A greased, hard-anodised aluminium slide, 40 mm wide, adjusts the track of an outdoor robot. It would rub on the hull's painted side and pack with mud unless something held it off.

Needed: a support under the slide at each of its two guides.

- It keeps the slide at least 1.5 mm off the hull between the guides, so that grit falls through.
- The guide above has a foot 24 × 84 mm and bridges the slide in its middle. Two M8 screws, 31 mm each side of the slide's centre line, pass through guide and support into the hull.
- The slide presses on it with up to 700 N and moves some 50 mm in all.
- Mud, salt and water are normal.
- 120 a year.

This is a wear plate, so it stays as simple as possible: a flat piece of stainless steel 304, 24 × 84 × 2 mm, laser-cut, deburred on both faces and passivated. It needs no bending or machining. The slide runs across its long edges, where a burr would scrape off the grease and score the anodising, so the edges are broken by about 0.3 mm, which is not drawn.

The 2 mm thickness sets the gap under the slide, above the 1.5 mm asked. Stainless steel keeps a clean running face where paint would wear through and plain steel would rust.

The pressure is low. The slide covers 24 × 40 = 960 mm², so 700 N gives 0.7 N/mm², which grease handles.

The outline matches the guide's foot, so the screws clamp it over the whole of both ends. Two 9 mm holes at ±31 mm clear the M8 screws, which also keep it in place, and the corners are rounded to 3 mm. It is the same both ways up and both ways round, so it can't be fitted wrongly, and a worn one can be turned over.

CAD program (CadQuery, mm):

```python
"""Slide shoe."""

import cadquery as cq

CLEAR = {3: 3.4, 4: 4.5, 5: 5.5, 6: 6.6, 8: 9}
SHOE_T = 2
GUIDE = (24, 84, 26)
GUIDE_SCREWS = [(0, -31), (0, 31)]

screw_holes = cq.Workplane("XY").pushPoints(GUIDE_SCREWS).circle(CLEAR[8] / 2).extrude(SHOE_T)

result = (
    cq.Workplane("XY")
    .box(GUIDE[0], GUIDE[1], SHOE_T, centered=(True, True, False))
    .edges("|Z")
    .fillet(3)
    .cut(screw_holes)
)
```
